We need the piece that closes the upper side of a linear axis and carries the edge of its steel sealing band. One design should serve left and right: 1,000 a year. Heights z are from the axis's mounting face, y from its centreline, x from the cover's middle.

The base's wall ends at z = 43.5, with its outer face at y = 70. Behind it an upstand rises to z = 57.5, outer face at y = 64, with seven M2.5 threads at z = 54.5, pitch 225 about x = 0. End plates stand 1,382 apart.

The band, 103 wide, lies at z = 61.5 and is held by a magnet strip 8 x 1.5 at y = 46.5. Inside, the carriage passes up to z = 56.5 at y = 47, and its neck fills y ±38. Bearing housings at both ends rise to z = 57 at y = 50, and to the band within y ±39. Above, the carriage passes at z = 63, its rollers at 62.25 within y ±52.5, and its felt wipers sweep the cover's top. Outside, its sheet flags pass 1.25 from the cover's face on the limit switches' side and 5.95 on the other, where a home sensor stands on the base; flags and sensor come off before the cover. Users slide M4 square nuts, 7 x 2.2, along the outer face at z = 54.5. The cover must come off sideways with the band in place. Workshop dust.

A constant section 1,381 long calls for an extrusion; 6063-T6 gives thin, clean slots. It is sawn, drilled and anodised.

The section is a shelf on a short wall. The shelf rests on the upstand at z = 57.5, 1 above the carriage and 0.5 above the housings' flanks, and reaches in to y = 40, 2 clear of the neck and 1 clear of the housings. It is 4 thick, and 2.5 under the magnet's groove. The band overlaps it by 11.5. Nothing hooks behind the upstand, so the cover pulls straight out.

The fixing screws share the users' slot. Its opening is 5 wide, so that the M2.5 heads pass through, and they sit in the slot's floor, which is 1.6 thick. Countersunk only 4.7 wide, they stand 0.4 proud. The slot's room is 2.9 deep, which leaves 2.5 for a 2.2 nut to slide past. On the limit switches' side the flag passes 1.25 from the cover's face and would strike an M4 button head, which stands out 2.2 and reaches up to z = 58.3. The flag's designer is asked to step it outward above the slot, at z = 61 instead of 50. In its 1.5 sheet the step's underside then lies at 59.5, 1.2 above the head, and the flag passes the slot 9.1 from the face. Until the flag has that step, the slot on this side can't be used along the travel. The cover is the same either way. The holes are symmetrical about the middle, so the same piece turned round fits the other side.

CAD program (CadQuery, mm):

```python
"""Side cover. With flag and sensor off, it comes away sideways from under band and carriage. Alike at both ends, so that one piece serves both sides."""

import cadquery as cq

LENGTH, WIDTH, TOP = 1382, 140, 62
SIDE = WIDTH / 2
WALL_TOP, SEAM = 43.5, 0.5
UPSTAND_Y, UPSTAND_Z = (60.3, 64), (40.5, 57.5)  # a side cover hangs on its top and is screwed to its outer face
COVER_SLOT = (54.5, 5, 1.5, 7.4, 2.9)  # height, opening, lip, width and depth of the room: a DIN 562 M4 nut passes over the screws' heads, and the opening lets the cover's screws in
COVER_R, END_GAP = 2, 0.5
SKIRT_Y, SKIRT_Z, LEDGE_Z, OPENING_Y = 67.5, 48.8, UPSTAND_Z[1], 40
COVER_SCREW_PITCH, COVER_SCREW_COUNT = 225, 7  # sunk in the floor of the slot
COVER_SCREW_HOLE = 2.9
BED_Y, BED_Z = 56, 61.5  # the recess that the band lies in
MAGNET_Y = 46.5
MAGNET_W = 8
MAGNET_T = 1.5
MAGNET_PLAY = 0.4

RIM_M2_5 = 4.7  # an ISO 14581 head ends in a cylindrical rim; the cover is countersunk only so wide, and the rim stands proud
SLOT_FLOOR_Y = SIDE - COVER_SLOT[2] - COVER_SLOT[4]


def span(y0, y1, z0, z1):
    """A bar between these edges, as long as the cover."""
    return (
        cq.Workplane("YZ")
        .center((y0 + y1) / 2, (z0 + z1) / 2)
        .rect(y1 - y0, z1 - z0)
        .extrude(LENGTH / 2 - END_GAP, both=True)
    )


def t_slot(z, opening, lip, width, depth):
    room = span(SIDE - lip - depth, SIDE - lip, z - width / 2, z + width / 2)
    return room.union(span(SIDE - lip - depth, SIDE, z - opening / 2, z + opening / 2))


wall = UPSTAND_Y[1]
groove = (MAGNET_W + MAGNET_PLAY) / 2

part = (
    cq.Workplane("YZ")
    .polyline([
        (SKIRT_Y, WALL_TOP + SEAM), (SIDE, WALL_TOP + SEAM), (SIDE, TOP), (BED_Y, TOP), (BED_Y, BED_Z), (OPENING_Y, BED_Z), (OPENING_Y, LEDGE_Z),
        (wall, LEDGE_Z), (wall, SKIRT_Z), (SKIRT_Y, SKIRT_Z),
    ])
    .close()
    .extrude(LENGTH / 2 - END_GAP, both=True)
    .edges("|X and >Y and >Z")
    .fillet(COVER_R)
    .cut(t_slot(*COVER_SLOT))
    .cut(span(MAGNET_Y - groove, MAGNET_Y + groove, BED_Z - MAGNET_T, BED_Z))
)

# the cover's screws, from the floor of the slot inwards
result = (
    part.copyWorkplane(cq.Workplane("ZX", origin=(0, SLOT_FLOOR_Y, COVER_SLOT[0])))
    .rarray(1, COVER_SCREW_PITCH, 1, COVER_SCREW_COUNT)
    .cskHole(COVER_SCREW_HOLE, RIM_M2_5, 90)
)
```
